Pressing and turning a knob on a gauge's window moves a setting finger inside. This is the shaft between the two. Datum is the inner end of the fixed bush; plus is outwards.

The bush has a 5.0 mm bore from 0 to 8.3 mm, and beyond that a wider hollow for the return spring. An O-ring, 3.2 × 1 mm, must seal the shaft in that bore, in grease, through the whole 3 mm stroke.

The knob has a 4.00 mm bore. Its floor stands at 15.5 with the knob released, and its front at 20.5. It must neither turn nor pull off; the spring pulls with 5 to 9 N, and users may push with 50.

The plastic finger fills 0 to -2.7. Its hole is 4.1 mm round with flats 3.35 apart, and a 3.2 × 0.6 mm retaining clip holds it from behind. Splashes reach the outside. 2,000 a year.

Every feature lies along one axis, so this is a bar turning. I choose 303 stainless, which stands splashing and cuts cleanly.

The main diameter is 4.95 mm, running in the 5.0 bore. The O-ring's groove is 3.2 mm at its bottom, so the 1 mm cord has 0.9 mm of room and is squeezed by 10%. The groove's middle is at 6.1 mm and moves to 3.1 when pressed, so the ring never leaves the bore.

At 15.5 the shaft steps down to a straight knurl of 4.02 mm. The knob is pressed on until it meets the step, which takes the user's push, while the knurl bites against turning and pulling. The outer end has a slot 1 mm wide.

At the inner end, 3.95 mm round with flats 3.2 apart drives the finger. Behind it a 0.65 mm groove takes the clip, with 0.95 mm of shaft beyond.

CAD program (FreeCAD, mm):

```python
"""Spindle. The inner end of the bush, the datum, is at z = 60 here; plus z is outwards."""

import FreeCAD as App
import Part
from FreeCAD import Vector

END_PLAY = 0.1
PLAY = 0.05
KNOB_FLOOR = 75.5
KNOB_FRONT = 80.5
BUSH_Z = 60
BUSH_BORE = 5
RING_BORE = 3.2
RING_CORD = 1
RING_Z = 66.1
SHAFT_D, KNURL_D, SHAFT_FLAT, CLIP_D, CLIP_T, SLOT_W, SLOT_DEPTH = 4, 4.02, 1.6, 3.2, 0.6, 1, 0.8
FINGER_Z = 57.3


def rod(d, z0, z1):
    return Part.makeCylinder(d / 2, z1 - z0, Vector(0, 0, z0))


def block(x, y, z):
    corner = Vector(*(min(side) for side in (x, y, z)))
    return Part.makeBox(*(abs(b - a) for a, b in (x, y, z)), corner)


milled = True

end, shoulder, top = FINGER_Z - CLIP_T - 1, BUSH_Z + END_PLAY, KNOB_FRONT - 0.4
knurl = rod(KNURL_D, KNOB_FLOOR, top)  # a straight knurl bites into the knob
knurl = knurl.makeChamfer(0.3, [e for e in knurl.Edges if e.BoundBox.ZMin > top - 0.01])
spindle = rod(SHAFT_D - PLAY, end, FINGER_Z - CLIP_T - 0.05).multiFuse([
    rod(CLIP_D, end, FINGER_Z),
    rod(SHAFT_D - PLAY, FINGER_Z, shoulder),
    rod(BUSH_BORE - PLAY, shoulder, RING_Z - 0.7 * RING_CORD),
    rod(RING_BORE, BUSH_Z, KNOB_FLOOR),
    rod(BUSH_BORE - PLAY, RING_Z + 0.7 * RING_CORD, KNOB_FLOOR),
    knurl,
]).removeSplitter()
if milled:
    for way in (-1, 1):
        spindle = spindle.cut(block((way * SHAFT_FLAT, way * 3), (-3, 3), (end, shoulder)))
    spindle = spindle.cut(block((-3, 3), (-SLOT_W / 2, SLOT_W / 2), (top - SLOT_DEPTH, top)))

result = spindle.removeSplitter()
Part.show(result)
```
